Design a posable antenna for a toy rover, for children of eight and up.

It plugs into a dome with a slot 1.7 mm wide. Datum is the tilt axis, set by a tapered pip on each cheek: 1.3 mm across at its foot, 0.3 mm high, with 45 degree sides. The slot's upper edges are 1.7 mm above the axis. The slot's floor is 0.8 mm below it, with a round well, 4.85 mm across, that goes down to a stud 2.5 mm below the axis. The cheeks are stiff: count on 0.06 mm of spring each.

The antenna should rise at least 12 mm above the axis, tilt to level both ways, stay where it is put, and have no sharp end. A finger may push its tip sideways with 1 N. We make 120,000 a year.

Stiff cheeks decide the foot. It is a disc of 3.0 mm, 1.74 mm thick, so that the slot squeezes it by 0.02 mm a side and friction holds the pose. Each face has a dimple for a pip. A groove sloping at 10 degrees leads the pip in from the rim, over a catch of only 0.04 mm, which keeps within the spring that the cheeks have.

The rod is 1.6 mm across, so it lies on the slot's floor when level. With 1 N at the tip, 12.1 mm above the point where it leaves the dome, it sees 12.1 / 0.40 = 30 MPa. A 1.4 mm rod would see 45 MPa, too much for ABS. A ball of 2.6 mm, centred 13.8 mm up, blunts the end.

The piece is injection moulded, parted lengthwise through rod and foot. Dimples and grooves then face the two mould halves and need no slides.

The model, in CadQuery:

```python
"""Lever. A ball-tipped rod on a round foot, which the dome's cheeks squeeze."""

import math
import cadquery as cq

GRIP = 0.02  # how far the slot squeezes the foot, a side, and the room round a pip in its dimple; brick moulds hold these faces to 0.01
DRAFT = 0.6
LEAD_IN = 0.3
DOME_SLOT_W = 1.7
LEVER_PIP = (1.3, 0.3)  # across, high
LEVER_CATCH = 0.04  # all that the stiff cheeks can spring beyond their grip, a side
LEVER_RAMP = 10  # degrees
LEVER_FOOT_D = 3.0
LEVER_D = 1.6
LEVER_L = 13.8
LEVER_BALL_D = 2.6
SIDES = (-1, 1)


def lean(height, draft=DRAFT):
    return height * math.tan(math.radians(draft))


def polar(radius, angle):
    return radius * math.cos(math.radians(angle)), radius * math.sin(math.radians(angle))


pip_d, pip_h = LEVER_PIP
thick = DOME_SLOT_W + 2 * GRIP
run, rise = polar(1, LEVER_RAMP)
floor = thick / 2 - pip_h + LEVER_CATCH + lean(pip_d / 2 - pip_h + LEVER_CATCH, LEVER_RAMP)

foot = cq.Workplane("XZ").circle(LEVER_FOOT_D / 2).extrude(thick / 2, both=True).edges("%CIRCLE").chamfer(LEAD_IN)
rod = cq.Workplane("XY").circle(LEVER_D / 2).extrude(LEVER_L)
ball = cq.Workplane("XY", origin=(0, 0, LEVER_L)).sphere(LEVER_BALL_D / 2)
lever = foot.union(rod).union(ball)

for way in SIDES:
    dimple = cq.Solid.makeCone(
        pip_d / 2 + GRIP,
        pip_d / 2 - pip_h - GRIP,
        pip_h + 2 * GRIP,
        pnt=cq.Vector(0, way * thick / 2, 0),
        dir=cq.Vector(0, -way, 0),
    )
    lever = lever.cut(cq.Workplane(obj=dimple))

for way in SIDES:  # a sloping groove leads each pip in from the rim, over a low catch before its dimple
    groove = (
        cq.Workplane(cq.Plane(origin=(0, way * floor, 0), xDir=(-way, 0, 0), normal=(0, -way * rise, -run)))
        .polyline(
            [
                (-(pip_d / 2 - pip_h), 0),
                (pip_d / 2 - pip_h, 0),
                (pip_d / 2 + pip_h, 2 * pip_h),
                (-(pip_d / 2 + pip_h), 2 * pip_h),
            ]
        )
        .close()
        .extrude(LEVER_FOOT_D)
    )
    lever = lever.cut(groove)

result = lever
```
